An inspection camera with a red ring light sits beside a robot's head, and this bracket carries both; 20 a year. The head's flat side has two M4 threads, 48 mm above and below the camera's axis and 10 mm behind the head's front. That axis points forward, 80 mm out from the side. The camera's body is 50 wide, 36 high and 58 long, with a 29 mm lens and two M3 threads 42 mm apart on a level line; it stands behind the bracket on 25 mm standoffs. The ring light, 120 mm across, goes on the front with two M3 screws 64 mm apart, one above the other. Its lead comes out 32 mm from the axis, toward the head. Together they weigh 0.45 kg. People may knock against it with 100 N at the lens.

A bent sheet does the whole job: a flange on the head, a front plate for camera and light, and an outer wall that shields the camera. I take 3 mm 5052, which bends well at 3 mm inside radius.

The front plate tapers from 146 mm high at the head to 90 outside, as the bending moment falls. A knock of 100 N at 80 mm gives 8 N m; on the flange, less its two screw holes, that is about 40 MPa, far below yield. The lens has a 32 mm hole, and the light's lead a 5 mm one.

The mounting flange turns forward, so its screws stay clear of the camera. The outer wall turns back for 103 mm, past the camera's rear end, and narrows to 42 mm.

The part in CadQuery (millimetres):

```python
"""Pod left, for the red ring light. x = 0 is the middle of the head, whose side lies at x = 94; y runs back from the head's front, and z up from the camera's axis."""

import math
import cadquery as cq

CLEARANCE = {2.5: 2.9, 3: 3.4, 4: 4.5, 5: 5.5, 6: 6.6, 8: 9, 10: 11, 16: 17.5}
FACE_HALF = 94
FACE_THICK = 3
POD_Y = 28
POD_OUT = 208
POD_ROOT = 73
POD_TIP = 45
POD_SHEET = 3
POD_SCREWS = (10, 48)
POD_TAIL = ((45, 0), (38, 62, 60), (21, 103, 6))
EYE_X, EYE_HOLE, EYE_SCREW_PITCH, CAMERA_SCREW_PITCH = {"white": 160, "red": 174}, 32, 64, 42
LIGHT_LEAD_HOLE = 5


def polar(r, angle):
    return r * math.cos(math.radians(angle)), r * math.sin(math.radians(angle))


def circle_of(pcd, count, start=0):
    return [polar(pcd / 2, start + 360 * k / count) for k in range(count)]


def both_sides(half):
    """A symmetric outline from its half at +u."""
    return [*half, *[(-u, *rest) for u, *rest in half[::-1]]]


def bend_point(x, y, r, angle):
    """The point at an angle on a bend about (x, y)."""
    u, v = polar(r, angle)
    return x + u, y + v


def camera_screws():
    return circle_of(CAMERA_SCREW_PITCH, 2)


def light_screws():
    return circle_of(EYE_SCREW_PITCH, 2, 90)


colour = "red"

t, front, eye = POD_SHEET, POD_Y + POD_SHEET, EYE_X[colour]
root = FACE_HALF + 2 * t

plate = (
    cq.Workplane("XZ", origin=(0, front, 0))
    .polyline([(root, -POD_ROOT), (POD_OUT, -POD_TIP), (POD_OUT, POD_TIP), (root, POD_ROOT)])
    .close()
    .extrude(t)
)

# The flange on the head's side, with its bend
root_y = front - 2 * t
flange = (
    cq.Workplane("XY")
    .moveTo(root, front)
    .threePointArc(bend_point(root, root_y, 2 * t, 135), (FACE_HALF, root_y))
    .lineTo(FACE_HALF, FACE_THICK)
    .lineTo(FACE_HALF + t, FACE_THICK)
    .lineTo(FACE_HALF + t, root_y)
    .threePointArc(bend_point(root, root_y, t, 135), (root, POD_Y))
    .close()
    .extrude(POD_ROOT, both=True)
)

# The outer bend and the tail
tail_y = front + t
bend = (
    cq.Workplane("XY")
    .moveTo(POD_OUT, POD_Y)
    .threePointArc(bend_point(POD_OUT, tail_y, 2 * t, -45), (POD_OUT + 2 * t, tail_y))
    .lineTo(POD_OUT + t, tail_y)
    .threePointArc(bend_point(POD_OUT, tail_y, t, -45), (POD_OUT, front))
    .close()
    .extrude(POD_TIP, both=True)
)
tail = (
    cq.Workplane("YZ", origin=(POD_OUT + t, tail_y, 0))
    .polyline([(v, u) for u, v, *_ in both_sides(POD_TAIL)])
    .close()
    .extrude(t)
    .edges("|X").edges(">>Y[1]").fillet(POD_TAIL[1][2])
    .edges("|X").edges(">Y").fillet(POD_TAIL[2][2])
)

pod = plate.union(flange).union(bend).union(tail)

# The eye, the light's lead and the screws of camera and light
pod = (
    pod.copyWorkplane(cq.Workplane("XZ", origin=(eye, POD_Y, 0)))
    .pushPoints([(0, 0)])
    .hole(EYE_HOLE, t)
    .pushPoints([(-EYE_SCREW_PITCH / 2, 0)])
    .hole(LIGHT_LEAD_HOLE, t)
    .pushPoints(camera_screws() + light_screws())
    .hole(CLEARANCE[3], t)
)

# The screws to the head
pod = (
    pod.copyWorkplane(cq.Workplane("YZ", origin=(FACE_HALF + t, 0, 0)))
    .pushPoints([(POD_SCREWS[0], way * POD_SCREWS[1]) for way in (1, -1)])
    .hole(CLEARANCE[4], t)
)

result = pod
```
